Design the lower left arm, with fist, of a posable toy robot. Datum is the elbow's axis: x outward, y backward, z up along the arm.

The upper arm ends in a flat face at z +4, reaching 5.1 to front and back. From it hangs a tongue 3.8 thick in x and 6.4 wide, with a 3.2 end radius about the axis and a 0.5 fillet at its root. A 1.6 mm steel rivet, pressed in along x from outside and knurled for 1.5 under its head, joins the two; the tongue supplies the friction, so the rivet must be fast in your part. The elbow goes from straight to 90 degrees forward and must stop at both ends.

When the arm is pressed in, a rib on the torso meets it at x −3.5, about 12 below the axis. The fist's middle is 26 below. The lab pulls it with 67 N along the arm and twists it with 0.45 N m. 100,000 a year.

The tongue asks for a fork. Its slot leaves 0.1 a side where it is narrowest and flares at the mouth to clear the tongue's root fillet. The cheeks are about 1.5 thick, with 1.58 holes that hold the rivet. At 67 N they bear about 67 / (1.6 × 2.6) = 16 MPa, which ABS stands.

The fork is round in front so that it can turn. Behind, a square heel reaches up to z +4 and meets the upper arm's end when the arm is straight. Folded, the forearm's front lies 4 mm from the axis just below the fork and lands on the same face.

The arm is moulded in ABS and hollowed from the side toward the body, so the outside stays clean. Its inner face is at x −3.5 where the torso's rib touches. Two toothed ridges, a thumb and three finger grooves give it its look.

CAD program (CadQuery, mm):

```python
"""Left forearm."""

from math import radians, tan
import cadquery as cq

DRAFT = 1
PIN_DRAFT = 0.6  # core of the elbow's slot
EDGE_R = 0.6
ROOT_R = 0.4  # inside corners
SIDES = (1, -1)  # the robot's left is +x
PRESS = 0.02  # a hole that takes a knurl is this much under the wire
RIVET_D = 1.6
RIVET_HOLE = RIVET_D - PRESS
RIVET_LEAD_IN = 0.2
REST_X = 13.5
SHOULDER_X = 17
UPPER_ARM_L = 17
ARM_BOTTOM = -13
TONGUE_HALF, TONGUE_R, TONGUE_ROOT_R = 1.9, 3.2, 0.5  # twisted with 0.45 N m it bears 20 MPa of shear
SLOT_HALF = TONGUE_HALF + 0.1
FORK_IN, FORK_OUT, FORK_R = -3.5, 3.6, 3.6
HEEL, HEEL_BACK = UPPER_ARM_L + ARM_BOTTOM, 4.7
FOREARM_PARTING = 1.4
FOREARM_IN = REST_X - SHOULDER_X
FIST_IN = -3.9
FIST_OUT = 3.7
FOREARM = [(0, FORK_IN, FORK_OUT, FORK_R, 0.5), (-5.3, FOREARM_IN, 3.6, HEEL, 1), (-9, FOREARM_IN, 3.8, 4.5, 1.3), (-14, FOREARM_IN, 3.8, 4.5, 1.3),
           (-20, -3.1, 2.8, 3.3, 1), (-23.5, FIST_IN, FIST_OUT, 4.3, 1.2), (-28, FIST_IN, FIST_OUT, 4.3, 1.2), (-31, -3, 2.3, 3.7, 0.7)]
# Three convex pockets that overlap at the wrist
FOREARM_HOLLOW = [
    [(2.5, -5), (3, -9), (3, -14), (1.5, -21.5)],
    [(1.9, -17), (1.9, -23)],
    [(1.7, -19.5), (2.6, -24), (2.6, -29)],
]
FOREARM_FLOOR = 1.7
RIDGE_Y, RIDGE_W, RIDGE_X, RIDGE_Z = 1.5, 1.9, (3.8, 4.5), (-1.8, -16.5)
TEETH, TOOTH_PITCH, TOOTH_W, TOOTH_H = 6, 1.6, 0.9, 0.6
FINGERS, FINGER_PITCH, FINGER_GROOVE = 4, 1.7, 0.45
THUMB = [(3, -20.6), (5.1, -23), (5.1, -26.6), (3.4, -27.8)]
THUMB_X = (-3, 1.8)


def flank(x):
    """Workplane seen from the side: u is y, v is z, and its normal is +x."""
    return cq.Workplane("YZ", origin=(x, 0, 0))


def lean(depth, angle=DRAFT):
    return depth * tan(radians(angle))


def both_sides(half):
    """A whole outline from its right half."""
    return half + [(-u, v) for u, v in reversed(half)]


def forearm_section(z, inner, outer, half, bevel):
    p = FOREARM_PARTING
    rim, shoulder = half - lean(p - inner), half - lean(outer - p)
    edge = [(inner, rim - 0.5), (inner + 0.5, rim), (p, half), (outer - bevel, shoulder), (outer, shoulder - bevel)]
    points = edge + [(x, -y) for x, y in reversed(edge)]
    return cq.Wire.makePolygon([cq.Vector(x, y, z) for x, y in points], close=True)


def fork_slot(top):
    """The elbow's slot, flared at its mouth to lead the tongue in and clear its root."""
    floor, flare, mouth = -TONGUE_R - 0.3, HEEL - 2 * TONGUE_ROOT_R, TONGUE_HALF + TONGUE_ROOT_R + 0.1
    half, back = SLOT_HALF + lean(top + TONGUE_R, PIN_DRAFT), TONGUE_R + 0.2
    y0, y1 = -2 * FORK_R, back + lean(top, PIN_DRAFT)
    slot = (
        cq.Workplane("XY", origin=(0, 0, top))
        .moveTo(0, (y0 + y1) / 2)
        .rect(2 * half, y1 - y0)
        .extrude(floor - top, taper=PIN_DRAFT)
        .faces("<Z")
        .edges()
        .fillet(ROOT_R)
    )
    lead = (
        cq.Workplane("XZ", origin=(0, back, 0))
        .polyline(both_sides([(SLOT_HALF, flare), (mouth, HEEL), (mouth, top + 0.1)]))
        .close()
        .extrude(back + FORK_R)
    )
    return slot.union(lead)


def make_left_forearm():
    """About the elbow rivet."""
    p = FOREARM_PARTING
    sections = [forearm_section(*row) for row in [(HEEL, *FOREARM[0][1:])] + FOREARM]
    arm = cq.Workplane(obj=cq.Solid.makeLoft(sections, True))

    # The fork is round in front, and its square heel stops the arm straight
    corner = (
        cq.Workplane("YZ")
        .moveTo(-FORK_R, FORK_R)
        .rect(2 * FORK_R, 2 * FORK_R)
        .extrude(2 * FORK_OUT, both=True)
        .cut(cq.Workplane("YZ").circle(FORK_R + 0.05).extrude(2 * FORK_OUT, both=True))
    )
    arm = arm.cut(corner)
    for x in (FORK_IN + EDGE_R, FORK_OUT - EDGE_R):
        heel = (
            flank(p)
            .moveTo(0, HEEL)
            .lineTo(HEEL_BACK - EDGE_R, HEEL)
            .tangentArcPoint((HEEL_BACK, HEEL - EDGE_R), relative=False)
            .lineTo(HEEL_BACK, -TONGUE_R)
            .lineTo(TONGUE_R, -2 * HEEL)
            .lineTo(0, -2 * HEEL)
            .close()
            .extrude(x - p, taper=DRAFT)
        )
        arm = arm.union(heel)
    arm = arm.cut(fork_slot(HEEL))

    # In a fork's cheek: the hole takes the rivet's knurl, and the face stops the head
    for plane, x in (("YZ", FORK_OUT), ("ZY", FORK_IN)):
        arm = (
            arm.copyWorkplane(cq.Workplane(plane, origin=(x, 0, 0)))
            .pushPoints([(0, 0)])
            .cskHole(RIVET_HOLE, RIVET_HOLE + 2 * RIVET_LEAD_IN, 90, depth=FORK_OUT)
        )

    # Two toothed ridges on the outside
    slope = (RIDGE_X[1] - RIDGE_X[0]) / (RIDGE_Z[1] - RIDGE_Z[0])
    crest = [(RIDGE_X[0] - 1, RIDGE_Z[0])]
    for k in range(TEETH):
        top = RIDGE_Z[0] - k * TOOTH_PITCH
        x = RIDGE_X[0] + slope * (top - RIDGE_Z[0])
        crest += [(x, top), (x + TOOTH_H, top - 0.15), (x + TOOTH_H, top - TOOTH_W), (x, top - TOOTH_W - 0.15)]
    crest += [(RIDGE_X[1], RIDGE_Z[1] + 2), (RIDGE_X[0] - 1, RIDGE_Z[1] - 3)]
    for s in SIDES:
        ridge = cq.Workplane("XZ", origin=(0, s * RIDGE_Y + RIDGE_W / 2, 0)).polyline(crest).close().extrude(RIDGE_W)
        arm = arm.union(ridge)

    # Thumb and fingers
    thumb = [(-y, z) for y, z in THUMB]
    for x in THUMB_X:
        arm = arm.union(flank(p).polyline(thumb).close().extrude(x - p, taper=DRAFT))
    (z0, _, x0, *_), (z1, _, x1, *_) = FOREARM[-2:]
    way = cq.Vector(x1 - x0, 0, z1 - z0).normalized()
    vee = [(-2 * FINGER_GROOVE, FINGER_GROOVE), (2 * FINGER_GROOVE, FINGER_GROOVE), (0, -FINGER_GROOVE)]
    for k in range(FINGERS - 1):
        y = (k - (FINGERS - 2) / 2) * FINGER_PITCH
        plane = cq.Plane(origin=cq.Vector(x0, y, z0) - way, xDir=(0, 1, 0), normal=way)
        arm = arm.cut(cq.Workplane(plane).polyline(vee).close().extrude(6))

    # Hollow toward the body
    upper, wrist, fist = [
        flank(FIST_IN).polyline(both_sides(half)).close().extrude(FOREARM_FLOOR - FIST_IN, taper=DRAFT)
        for half in FOREARM_HOLLOW
    ]
    hollow = upper.union(wrist).union(fist).faces(">X").edges().fillet(ROOT_R)
    return arm.cut(hollow)


result = make_left_forearm()
```
